The front door of a vending cabinet locks by a vertical spring bolt fixed to the cabinet, and the door needs a part that catches it. Put the datum on the bolt's axis at the lower face of its case. The bolt is 10 mm thick, has a bevelled tip, reaches 12 mm below the case and can retract fully. When the door is shut, the rear face of its steel rail, to which the part is attached, stands 66.5 mm in front of the axis and reaches from 4 to 34 mm below the datum. Pushing the door shut has to raise the bolt without power. Door and hinges may stray 1 mm fore and aft and 4 mm sideways. Seals and a spring ejector push the shut door outward with up to 50 N. Yearly need: 200.

I make this a tongue of 4 mm S235, 32 mm wide, laser-cut with one fold and welded to the door's rail. It reaches back past the bolt, with its upper face 6 mm under the case, so the bolt passes right through the plate and 2 mm beyond.

The last 20 mm slope down at 30°. The slope's end lies more than 4 mm below the bolt's tip, so it always gets underneath and lifts the bolt by 6 mm as the door closes.

The catch is a slot 20 mm wide and 13 long. Around a 10 mm bolt that leaves 5 mm each way sideways and 1.5 mm fore and aft: enough for the stray, with little rattle. Six millimetres of steel remain on each side of the slot, ample for 50 N.

The model, in build123d:

```python
"""Keeper. Its ramp lifts the bolt as the door is pushed shut.

The origin is on the bolt's axis at the tongue's lower face, 10 mm below the brief's datum; y runs to the rear and z up.
"""

import math
from build123d import *

WIDTH = 840
SKIN = 1.2
LOCK_T = 4
TUBE = 30
FRAME_X = WIDTH / 2 - SKIN
INNER_X = FRAME_X - TUBE
DOOR_SKIN = 1.5
DOOR_TUBE = (30, 50)
DOOR_BACK = DOOR_SKIN + DOOR_TUBE[1]
SCREEN_RAIL_Z = (1377, 1860)
BOLT_OFF, KEEPER_W, KEEPER_SLOT, KEEPER_RAMP = 28, 32, (20, 13), (18, 20, 30)  # the ramp: where it starts, its length and slope


def polar(radius, angle, x=0, y=0):
    return x + radius * math.cos(math.radians(angle)), y + radius * math.sin(math.radians(angle))


BOLT = (INNER_X - LOCK_T - BOLT_OFF, 118, SCREEN_RAIL_Z[0] + TUBE / 2 + 4)


def strip(line, t, r):
    """The section of a folded sheet that lies t thick on the left of the line, with inner bend radius r."""
    points = [Vector(*p) for p in line]
    normals = [Vector(0, 0, 1).cross((b - a).normalized()) for a, b in zip(points, points[1:])]
    beside = [p + (m + n) * (t / (1 + m.dot(n))) for p, m, n in zip(points, normals[:1] + normals, normals + normals[-1:])]
    with BuildSketch() as section:
        Polygon(*points, *beside[::-1], align=None)
        for k in range(1, len(points) - 1):
            inner, outer = (beside[k], points[k]) if normals[k - 1].cross(normals[k]).Z > 0 else (points[k], beside[k])
            fillet(section.vertices().sort_by_distance(inner)[0], r)
            fillet(section.vertices().sort_by_distance(outer)[0], r + t)
    return section.sketch


def fold(plane, line, t, start, end, r=None):
    extrude(plane.offset(start) * strip(line, t, r or t), end - start, dir=plane.z_dir)


start, long, slope = KEEPER_RAMP
with BuildPart() as keeper:
    fold(Plane.YZ, [(DOOR_BACK - BOLT[1], 0), (start, 0), polar(long, -slope, start)], LOCK_T, -KEEPER_W / 2, KEEPER_W / 2)
    with BuildSketch():
        RectangleRounded(*KEEPER_SLOT, 5)  # room for the stray of door, hinges and cabinet
    extrude(amount=LOCK_T, mode=Mode.SUBTRACT)

result = keeper.part
```
